The lowest piece of a grab shell's skin, beside the spine, ploughs through gritty wood chips, behind the tip that scrapes the steel floor of the hold. I'd like you to design it.

Work from the grab's centre line, with the shells shut. The skin's outer face starts 25 mm out from it and climbs at 11.5 degrees. The spine's side stands 120 mm from the shell's middle plane. The next facet meets yours at a crease that leaves the centre line at 15 degrees to that plane, seen from above. The upper skin, 6 mm thick, begins 810 mm up the slope and must be flush with yours inside and out.

Chips press on it with about 30 kPa. One goes on each side of the spine in all six shells: 240 a year.

Abrasion decides the material here; 30 kPa on a small plate welded all round is nothing. I choose wear steel of 450 HB, laser-cut and warmed before welding, because steel this hard can crack beside a cold weld.

The three neighbours leave a slim triangle, about 377 mm along the spine and 99 mm wide at the upper seam. It stays 6 mm thick, so both faces run flush into the skin above and chips find no ledge.

The whole piece lies on the straight slope, so it needs no rolling, which hard plate resists. Its edges are cut square to the face. A flat piece with square edges can be turned over, so one cutting file serves both sides of the spine.

The part in build123d (millimetres):

```python
"""Skin toe, laid flat. X runs up the slope from the start of the skin's outer face, 25 mm out from the grab's centre line; y = 0 is the shell's middle plane, and the outer face lies on z = 0. Turned over, it serves the other side."""

import math
from build123d import *

def sin(degrees):
    return math.sin(math.radians(degrees))


def cos(degrees):
    return math.cos(math.radians(degrees))


def tan(degrees):
    return math.tan(math.radians(degrees))


def way(degrees):
    """The unit vector at that angle in a sketch."""
    return Vector(cos(degrees), sin(degrees))


def turned(point, degrees):
    return Vector(point).rotate(Axis.Z, degrees)


LIMBS = 6
SECTOR = 360 / LIMBS
BUTT_GAP = 0.1  # where two flat plates butt
BOWL_START = Vector(25, 0)
BOWL_SLOPE = 11.5
BOWL_FLAT = 1200
BOWL_R = 1100
RIM_SLOPE = 84
SKIN_T = 6
CREASE = SECTOR / 4  # a centre facet and two half facets: the six shells shut to a twelve-sided bowl
TOE_LENGTH = 810
ARM_W = 240
FAR = 6000


def course(start, heading, *legs, left=0):
    """The edges of a line of straights (length) and arcs (radius, turn), or of its parallel on the left."""
    at, edges = Vector(start) + way(heading + 90) * left, []
    for leg in legs:
        if isinstance(leg, tuple):
            radius, turn = leg
            arm = way(heading + 90) * (math.copysign(radius, turn) - left)
            middle, end = (at + arm - turned(arm, part * turn) for part in (0.5, 1))
            edges.append(Edge.make_three_point_arc(at, middle, end))
            heading += turn
        else:
            end = at + way(heading) * leg
            edges.append(Edge.make_line(at, end))
        at = end
    return edges


def prism(*corners):
    """A tall solid over an outline in plan."""
    return Solid.extrude(Pos(0, 0, -FAR / 2) * Face(Wire.make_polygon(corners)), (0, 0, FAR))


BOWL_LINE = (BOWL_START, BOWL_SLOPE, BOWL_FLAT, (BOWL_R, RIM_SLOPE - BOWL_SLOPE))  # the outside of the skin
TOE = Plane((BOWL_START.X, 0, BOWL_START.Y), (cos(BOWL_SLOPE), 0, sin(BOWL_SLOPE)), (-sin(BOWL_SLOPE), 0, cos(BOWL_SLOPE)))
RIM = course(*BOWL_LINE)[-1] @ 1
BOWL_END = RIM.X + 300


def centre_facet(gap):
    """In plan: from the side of the spine to the crease."""
    y = lambda x: x * tan(CREASE) - gap / cos(CREASE)
    start = (ARM_W / 2 + gap / cos(CREASE)) / tan(CREASE)
    return prism((start, ARM_W / 2), (BOWL_END, ARM_W / 2), (BOWL_END, y(BOWL_END)))


facet = centre_facet(BUTT_GAP / 2)

inside = TOE.offset(SKIN_T)
with BuildPart() as toe:
    with BuildSketch():
        add(inside.to_local_coords((facet & Face.make_rect(FAR, FAR, inside)).face()))
        Rectangle(2 * TOE_LENGTH, FAR, mode=Mode.INTERSECT)
    extrude(amount=SKIN_T, dir=(0, 0, 1))

result = toe.part
```
